A prosthetic finger hinges on this pin, at its knuckle and again at its middle joint. The fork's ears are 14.8 mm over their outer faces and 10 mm apart inside, with 3 mm holes. At the knuckle two plain bushes turn between them, 3 mm bore and 3.5 mm long, centred 3.2 mm either side of the middle; at the middle joint it is a plain plastic tongue.

An M2 × 4 screw with a 5 mm wafer head closes the far end. Tightening it must not squeeze the ears, because the joint has only 0.1 mm of end play. Either end may stand out 1 mm at most, since the next finger passes close by, and both must take a 1.5 mm hex key.

The two bushes press with up to 460 N each the same way, or 550 N each in opposite ways. The joints swing 90 to 103° many times a day for five years, in sweat. We use 8,000 a year.

The screw must seat on the pin and not on the ear. So the shank is 14.9 mm long in a 14.8 mm fork, and the ears stay free however hard the screw is driven.

The shank is 2.97 mm, to turn freely in the bushes. Taking each load at its bush's centre and each ear's reaction at the ear's centre, the bending is worst when both press the same way: 460 N × 3 mm = 1.38 Nm. On a 3 mm pin with a 2 mm thread inside, that is about 680 MPa. It overstates the case, since the load gathers near the gap, but soft stainless is out. I use 420, hardened, which also resists wear and sweat.

It is a plain lathe part. The head is 5 mm across and 0.8 mm thick, with a hex socket 1.4 mm deep that runs on into the shank. The thread is 4.6 mm deep for a 4 mm screw, and the end is chamfered to find the far ear.

The part in FreeCAD (millimetres):

```python
"""Pivot pin."""

import math

import FreeCAD as App
import Part
from FreeCAD import Vector

PIVOT_D = 3
PIVOT_PLAY = 0.03
PIVOT_HEAD = 5
PIVOT_HEAD_H = 0.8
PIVOT_TAPPED = (4.6, 5.5)
PIVOT_KEY = 1.5
PIVOT_KEY_DEPTH = 1.4
EAR_OUT = 7.4
PIVOT_PROUD = 0.05
X = Vector(1, 0, 0)
TAP_DRILL = {2: 1.6, 2.5: 2.05, 3: 2.5, 4: 3.3}


def hole(shape, d, at, way, depth, point=False):
    """A hole from `at` along `way`, with the drill's point if asked."""
    drill = Part.makeCylinder(d / 2, depth, at, way)
    if point:
        tip = Part.makeCone(d / 2, 0, d / 2 / math.tan(math.radians(59)), at + way * depth, way)
        drill = drill.fuse(tip)
    return shape.cut(drill)


def tapped(shape, d, at, way, thread, drilled):
    shape = hole(shape, TAP_DRILL[d], at, way, drilled, point=True)
    return hole(shape, d, at, way, thread)


span = 2 * EAR_OUT

d, length = PIVOT_D - PIVOT_PLAY, span + 2 * PIVOT_PROUD
head_end = Vector(-PIVOT_HEAD_H, 0, 0)

pin = Part.makeCone(PIVOT_HEAD / 2 - 0.3, PIVOT_HEAD / 2, 0.3, head_end, X).multiFuse([
    Part.makeCylinder(PIVOT_HEAD / 2, PIVOT_HEAD_H - 0.3, Vector(0.3 - PIVOT_HEAD_H, 0, 0), X),
    Part.makeCylinder(d / 2, length - 0.2, Vector(0, 0, 0), X),
    Part.makeCone(d / 2, d / 2 - 0.15, 0.2, Vector(length - 0.2, 0, 0), X),
]).removeSplitter()

pin = tapped(pin, 2, Vector(length, 0, 0), -X, *PIVOT_TAPPED)
pin = hole(pin, PIVOT_KEY, head_end, X, PIVOT_KEY_DEPTH + 0.8, point=True)

corner = PIVOT_KEY / 2 / math.cos(math.radians(30))
points = [Vector(-PIVOT_HEAD_H, corner * math.cos(math.radians(a)), corner * math.sin(math.radians(a)))
          for a in range(0, 360, 60)]
key = Part.Face(Part.makePolygon(points + points[:1])).extrude(X * PIVOT_KEY_DEPTH)
pin = pin.cut(key)

result = pin
Part.show(result)
```
